A planet gear in a hand spinner turns on this post, which also joins the two plates of the carrier. From the gear's mid-plane, the ball bearing (6.35 mm bore) reaches 2.38 mm each way, followed by a 1 mm shim and a 3 mm plate on both sides, 12.76 mm overall. The plates have 6.35 mm holes with 90 degree countersinks, 8.6 mm wide, in their outer faces, and nothing may stand proud of these. The product's only stock screw, an M4 × 8 countersunk type with a 2.5 mm hexagon key, must do any screwing. Tooth loads are light, and the stack must be clamped without play. It is used in damp hands, and 4,000 are needed a year.

Two 8 mm screws, one from each side, would meet: 16 mm into a 12.76 mm stack. So the post has its own countersunk head at the back and takes one screw at the front.

It is turned from stainless 303. The head is 8 mm across with a 90 degree cone, flush in the plate, and the 6.33 mm shank slips through the bearing. The front end stops 2 mm below the outer face, 1 mm inside the plate, so the screw clamps the stack before it could reach the post. A 5.5 mm mouth clears the screw's cone.

The thread is 7.5 mm deep in a 3.3 mm hole drilled 8.7 mm. A hexagon socket, 2.55 mm across flats for the same key, is broached from the head. After about 2 mm it breaks into the drilled hole, which gives the broach's chips somewhere to go.

The part in CadQuery (millimetres):

```python
"""Planet post. A countersunk sleeve nut for an R188: the carrier is too thin for a screw from each side."""

import math

import cadquery as cq

bearing_bore = 6.35
bearing_w = 4.762
post_d = bearing_bore - 0.02  # slip fit in the R188
thread_d = 4
tap_drill = 3.3
head_d = 8
head_h = 2.3
key_af = 2.55
key_mouth_d = 3.2
key_depth = 1.8
countersink_d = thread_d + 2 * head_h
head_rim = (countersink_d - head_d) / 2
plate_t = 3
lead_in = 0.2
shim_l = 1
carrier_z = bearing_w / 2 + shim_l
carrier_face_z = carrier_z + plate_t
spigot = 1
mouth_d = 5.5  # clears the cone of the screw's head
planet_tap_l = 7.5
planet_drill_l = 8.7
planet_post_z = carrier_z + spigot  # its tapped end; the other has a head like the screw's

rim_z = head_rim - carrier_face_z
head = [(0, -carrier_face_z), (head_d / 2, -carrier_face_z), (head_d / 2, rim_z), (post_d / 2, rim_z + (head_d - post_d) / 2)]
key = cq.Workplane("XY").polygon(6, key_af / math.cos(math.pi / 6)).extrude(-carrier_face_z)

result = (
    cq.Workplane("XZ")
    .polyline([*head, (post_d / 2, planet_post_z - lead_in), (post_d / 2 - lead_in, planet_post_z), (0, planet_post_z)])
    .close()
    .revolve(360, (0, 0, 0), (0, 1, 0))
    .faces(">Z").workplane(origin=(0, 0, 0))
    .hole(tap_drill, planet_drill_l)
    .faces(">Z").workplane(origin=(0, 0, 0))
    .cskHole(thread_d, mouth_d, 90, planet_tap_l)
    .cut(key)
    .faces("<Z").workplane(origin=(0, 0, 0))
    .cskHole(key_af / 2, key_mouth_d, 90, key_depth)
)
```
